Holds the camera plate at the nose of a 240 g racing quadcopter, where crashes strike first. Datum: craft centre, on the frame's top face; y rearward, z up, mm.

- The frame has 90° conical seats, 5.7 wide, at (±15.75, −30.5). Tapping screws, 2.9 in diameter, come up through them and reach 9 above the frame.
- The camera plate is 39 wide, with ends 11 high. The middle of its back lies at (0, −41, 27.4) and faces forward, 20 degrees up. Its 2.9 screws sit 15.75 to each side and reach 7 behind that face.
- A video transmitter lies on the frame within x ±11.5, y −33.5 to −11.5, up to z 6.5.
- An antenna mount begins at y −26.7.
- Two screw heads, 5.6 across and 2.4 high, stand on the frame at (±14, −37).
- Propellers 75 across turn about (±61, −47.5), between z 14 and 21.5.
- Sunlight; five a year.

The transmitter fills the middle, so the bracket stands astride it: two cheeks 3.4 mm thick, joined by a cross bar. The bar starts at z 7, half a millimetre above the transmitter. The feet leave 1.25 mm at each side of it.

The cheeks' outer faces stand at x ±18.75, about 5 mm clear of the propellers. Behind the plate their front edges slope back by 20 degrees and give the plate its tilt.

Each foot is a block 11.5 mm high with a 2.3 mm pilot 10 mm deep for its screw. A short cone under it drops into the frame's seat and takes side knocks off the screw. Round bosses 8 mm long take the plate's screws and taper off behind.

I print it in ASA on its back. The layers then run up the cheeks, so a blow on the nose doesn't peel them apart, and the tapered bosses need no support. The pilots are drilled.

The part in CadQuery (millimetres):

```python
"""Camera bracket."""

import math

import cadquery as cq

ST29_PILOT = 2.3
CAMERA_TILT, CAMERA_Y, CAMERA_Z = 20, -41, 27.4  # middle of the plate's back
FACE_END_H = 11
FACE_SCREW_X = 15.75
CHEEK_OUT, CHEEK_T, CHEEK_REAR, CHEEK_TOE, CHEEK_KNEE, CHEEK_TOP = 18.75, 3.4, -27, -34, 14, 30.5
CHEEK_BOSS_D, CHEEK_BOSS_L, FOOT_H, FOOT_Y, CROSS_T, CROSS_TOP = 6, 8, 11.5, -30.5, 2.4, 15
FOOT_PILOT_L, FOOT_CONE_D, FOOT_CONE_H, CROSS_Z = 10, 5.4, 0.8, 7

tilt_sin, tilt_cos = math.sin(math.radians(CAMERA_TILT)), math.cos(math.radians(CAMERA_TILT))
CAMERA = cq.Plane(
    origin=(FACE_SCREW_X, CAMERA_Y, CAMERA_Z), xDir=(1, 0, 0), normal=(0, -tilt_cos, tilt_sin)
)  # z along the line of sight

top, chin = (
    (CAMERA_Y + way * FACE_END_H / 2 * tilt_sin, CAMERA_Z + way * FACE_END_H / 2 * tilt_cos)
    for way in (1, -1)
)
cheek = (
    cq.Workplane("YZ")
    .workplane(offset=CHEEK_OUT)
    .polyline([(CHEEK_REAR, 0), (CHEEK_REAR, CHEEK_TOP), top, chin, (CHEEK_TOE, CHEEK_KNEE), (CHEEK_TOE, 0)])
    .close()
    .extrude(-CHEEK_T)
)

foot = cq.Workplane("XY", origin=(FACE_SCREW_X, FOOT_Y, 0))
foot_cone = cq.Solid.makeCone(
    FOOT_CONE_D / 2 - FOOT_CONE_H,
    FOOT_CONE_D / 2,
    FOOT_CONE_H,
    pnt=cq.Vector(FACE_SCREW_X, FOOT_Y, -FOOT_CONE_H),
)
bracket = (
    cheek
    .union(foot.rect(CHEEK_BOSS_D, CHEEK_REAR - CHEEK_TOE).extrude(FOOT_H))
    .union(cq.Workplane(obj=foot_cone))
    .cut(foot.circle(ST29_PILOT / 2).extrude(FOOT_PILOT_L, both=True))
)

boss_cone = cq.Solid.makeCone(
    CHEEK_BOSS_D / 2 - 0.1,
    0.5,
    4,
    pnt=CAMERA.toWorldCoords((0, 0, -CHEEK_BOSS_L)),
    dir=CAMERA.zDir * -1,
)
bracket = (
    bracket
    .union(cq.Workplane(CAMERA).circle(CHEEK_BOSS_D / 2 - 0.1).extrude(-CHEEK_BOSS_L))
    .union(cq.Workplane(obj=boss_cone))
    .cut(cq.Workplane(CAMERA).circle(ST29_PILOT / 2).extrude(-CHEEK_BOSS_L))
)

# the cross bar passes over the transmitter
cross = cq.Workplane("XY", origin=(0, CHEEK_REAR - CROSS_T / 2, CROSS_Z)).box(
    2 * (CHEEK_OUT - CHEEK_T), CROSS_T, CROSS_TOP - CROSS_Z, centered=(True, True, False)
)

result = bracket.union(bracket.mirror("YZ")).union(cross)
```
